This part closes the rear of a ball launcher's head, carries everything inside, and lets the head roll on a fixed neck. Datum: roll axis; z forward from the tilt axis, y up.

- Shell: opening about 126 x 171 mm at z 30. Its four screw bosses end at z 92, x ±28, y ±74; screws enter from behind.
- Two bearing rings, 52.08 mm outside with 56 mm flanges, are pressed in from z 18 and z 36.4.
- Detent: M5 x 12 ball plunger, y 33, facing rearward, set by its thread.
- A loose stop dog, 12° wide, circles the bearing below the axis and may swing 12° each way.
- Wheel unit: feet at z 48.7, screws at x ±42, y ±14.
- Cable, 5 mm, rising at x 45, z 44: cord clamp at y -77 (screws 12 mm apart), M8 socket with 7 mm flats at y -39.5.
- Two motors give off 3.7 W each. Their 1.3 mm wires must stay off the wheels.
- Screws 2.9 mm; 10,000 a year.

So many things hang on this part that their places matter more than its strength. One ABS moulding puts them all in one tool: a ribbed plate of 125.5 x 170.2 x 2.5 mm, just inside the shell.

The bearing sleeve, 57 mm across, passes through the plate. Its bore narrows slightly from both ends toward the plate, so each half of the mould can draw its side.

The shell's screws sink into four wells, 61.5 mm deep, so the shell needs no screws on its visible faces. Four posts carry the wheel unit. The plunger's hole is cored, then drilled and tapped M5, because its depth sets the detent's force.

Two short ribs, 36° apart face to face, give the 12° wide dog its swing. A slotted tab holds the socket by its flats, and bosses with a rib take the cord clamp. Small combs with 1.1 mm gaps pinch the wires. Three groups of four slots let heat out; the fourth corner belongs to the cable.

The part in build123d (millimetres):

```python
"""Head back."""

import math
from build123d import *

WALL = 2.5
DRAFT = 0.6  # degrees, on deep walls and bosses
SLOPE = math.tan(math.radians(DRAFT))
BOSS_D = 6.6
PILOT_D = 2.3
CLEAR_D = 3.2
PILOT_DEEP = 8.5
WELL_D, WELL_WALL = 7.4, 1.8  # hollow pillar with a screw at its bottom
COMB_GAP = 1.1
COMB_PITCH = 2.8
COMB_W = 4
COMB_H = 7
CLAMP_HOLES = [(-6, 0), (6, 0)]
CLAMP_RIB, CLAMP_BITE, CLAMP_PILOT = 1.8, 0.6, 14  # a rib below and a tooth above each press so far into the jacket
LIP_H, LIP_T = 3, 1.6
CABLE_D = 5
RING_SEAT = 52
SLEEVE_FROM, SLEEVE_TO, SLEEVE_R = 18, 36.4, 28.5
DETENT_R = 33
STOP_R = 38
STOP_HALF = 6
STOP_SWING = 2 * STOP_HALF  # the dog's swing gives the head its full turn
COVER_Z, COVER_W, COVER_H = 28, 125.5, 170.2
SHELL_SCREWS, SHELL_BOSS_Z = [(x, y) for x in (-28, 28) for y in (-74, 74)], 92
VENT_X, VENT_PITCH, VENT_L = 42, 6, 16
EXIT_X = 45
EXIT_Z = 44
HEAD_CLAMP_Y = -77
TAB_Y, TAB_T, TAB_HALF, TAB_GUSSET = -39.5, 1.9, 9, 7  # carries the cable's socket
HEAD_COMBS = [[(53, y, 0) for y in (-10, 14)], [(32.5, -52, 180), *[(x, -64, 90) for x in (12, -12, -42)]]]  # x, y and turn, on the ways to the upper and the lower motor
CARRIER_Z = 48.7
CARRIER_SCREWS = [(42, y) for y in (-14, 14)]
WHEEL_D = 50
WHEEL_GAP = 38
WHEEL_Y = (WHEEL_D + WHEEL_GAP) / 2


def post(d, root, tip):
    """A drafted boss, or the core pin of a hole, along z; d is its diameter at the tip."""
    long = abs(tip - root)
    return Solid.make_cone(d / 2 + long * SLOPE, d / 2, long, Plane((0, 0, root), z_dir=(0, 0, tip - root)))


def pin(d, z0, z1):
    return Solid.make_cylinder(d / 2, abs(z1 - z0), Plane((0, 0, min(z0, z1))))


def turned(points, angle=360):
    """A section of (radius, z) points, revolved about z."""
    with BuildPart() as body:
        with BuildSketch(Plane.XZ):
            Polygon(*points, align=None)
        revolve(axis=Axis.Z, revolution_arc=angle)
    return body.part


def segment(r0, r1, z0, z1, middle, half):
    """Part of a ring, reaching half degrees to each side of the angle middle."""
    return turned([(r0, z0), (r1, z0), (r1, z1), (r0, z1)], 2 * half).rotate(Axis.Z, middle - half)


def wire_comb(slots, high=COMB_H):
    """Fingers that stand along z; the wires run between them along y."""
    with BuildPart() as comb:
        with BuildSketch():
            with GridLocations(COMB_PITCH, 1, slots + 1, 1):
                Rectangle(COMB_PITCH - COMB_GAP, COMB_W)
        extrude(amount=high, taper=DRAFT)
    return comb.part


def clamp_seat(floor):
    """Two bosses for a cord clamp and the rib between them; the cable runs along y through the origin."""
    top = CABLE_D / 2
    with BuildPart() as seat:
        with BuildSketch(Plane.XY.offset(CLAMP_BITE - top)):
            Rectangle(math.dist(*CLAMP_HOLES), CLAMP_RIB)
        extrude(amount=floor + top - CLAMP_BITE, taper=-DRAFT)
        with Locations(*CLAMP_HOLES):
            add(post(BOSS_D, floor, top))
            add(post(PILOT_D - 0.1, top, top - CLAMP_PILOT), mode=Mode.SUBTRACT)
    return seat.part


def cover_well():
    return post(WELL_D, COVER_Z, SHELL_BOSS_Z - WALL)


def socket_tab():
    """The wired socket drops into its slot, which holds the flats. Both gussets stand on the plug's side: the nut's side is free for a spanner."""
    inside, half = COVER_Z + WALL, TAB_T / 2 + (EXIT_Z - COVER_Z - WALL) * SLOPE
    with BuildPart() as tab:
        with BuildSketch(Plane.XY.offset(inside)):
            with Locations((EXIT_X, TAB_Y)):
                Rectangle(2 * TAB_HALF, 2 * half)
                with GridLocations(2 * (TAB_HALF - half), 1, 2, 1):
                    Rectangle(2 * half, TAB_GUSSET, align=(Align.CENTER, Align.MAX))
        extrude(amount=EXIT_Z + 6 - inside, taper=DRAFT)
        with BuildSketch(Plane.XZ.offset(-TAB_Y)):
            with Locations((EXIT_X, EXIT_Z)):
                Circle(SNAP_SOCKET_THREAD / 2 + 0.1)
                Rectangle(SNAP_SOCKET_THREAD + 1, 10, align=(Align.CENTER, Align.MIN))
                with Locations((0, -5)):
                    Trapezoid(SNAP_SOCKET_FLATS + 0.1, 15, 90 + DRAFT, align=(Align.CENTER, Align.MIN), mode=Mode.INTERSECT)
        extrude(amount=2, both=True, mode=Mode.SUBTRACT)
    return tab.part


BALL_PLUNGER_D = 5  # thread, M
SNAP_SOCKET_THREAD = 8  # pitch 0.5
SNAP_SOCKET_FLATS = 7  # across the thread's two flats

inside, seat = COVER_Z + WALL, RING_SEAT / 2
with BuildPart() as cover:
    with BuildSketch(Plane.XY.offset(COVER_Z)):
        RectangleRounded(COVER_W, COVER_H, 7)
        with Locations((VENT_X, WHEEL_Y), (-VENT_X, WHEEL_Y), (-VENT_X, -WHEEL_Y)), GridLocations(1, VENT_PITCH, 1, 4):
            SlotOverall(VENT_L, 2.5, mode=Mode.SUBTRACT)
    extrude(amount=WALL)
    with BuildSketch(Plane.XY.offset(inside)):  # ribs
        RectangleRounded(COVER_W - 3, COVER_H - 3, 5.5)
        RectangleRounded(COVER_W - 3 - 2 * LIP_T, COVER_H - 3 - 2 * LIP_T, 5.5 - LIP_T, mode=Mode.SUBTRACT)
        with GridLocations(2 * SHELL_SCREWS[-1][0], 1, 2, 1):
            Rectangle(LIP_T, COVER_H - 4)
        Circle(STOP_R + 2, mode=Mode.SUBTRACT)
    extrude(amount=LIP_H)
    add(post(2 * SLEEVE_R, COVER_Z, SLEEVE_FROM))
    add(post(2 * SLEEVE_R, inside, SLEEVE_TO))
    with Locations((0, DETENT_R)):
        add(post(9.6, COVER_Z, SLEEVE_FROM))
        add(pin(BALL_PLUNGER_D, SLEEVE_FROM, inside), mode=Mode.SUBTRACT)  # M5, for the ball plunger
    add(turned([(0, SLEEVE_FROM), (seat, SLEEVE_FROM), (seat - 0.1, COVER_Z), (seat, SLEEVE_TO), (0, SLEEVE_TO)]), mode=Mode.SUBTRACT)
    for side in (-1, 1):  # the dog swings between these
        add(segment(SLEEVE_R + 3.1, STOP_R + 0.5, inside, inside + LIP_H, 270 + side * (STOP_HALF + STOP_SWING + 4), 4))
    with Locations(*[(side * x, y) for x, y in CARRIER_SCREWS for side in (-1, 1)]):
        add(post(BOSS_D, inside, CARRIER_Z))
        add(post(PILOT_D, CARRIER_Z, CARRIER_Z - PILOT_DEEP), mode=Mode.SUBTRACT)
        add(post(3.4, COVER_Z, CARRIER_Z - PILOT_DEEP), mode=Mode.SUBTRACT)
    add(socket_tab())
    with Locations((EXIT_X, HEAD_CLAMP_Y, EXIT_Z)):
        add(clamp_seat(inside - EXIT_Z))
    with Locations(*[Location((x, y, inside), turn) for way in HEAD_COMBS for x, y, turn in way]):  # these keep the motors' wires away from the wheels
        add(wire_comb(1))
    with Locations(*SHELL_SCREWS):
        add(post(WELL_D + 2 * WELL_WALL, inside, SHELL_BOSS_Z))
        add(cover_well(), mode=Mode.SUBTRACT)
        add(pin(CLEAR_D, inside, SHELL_BOSS_Z), mode=Mode.SUBTRACT)

result = cover.part
```
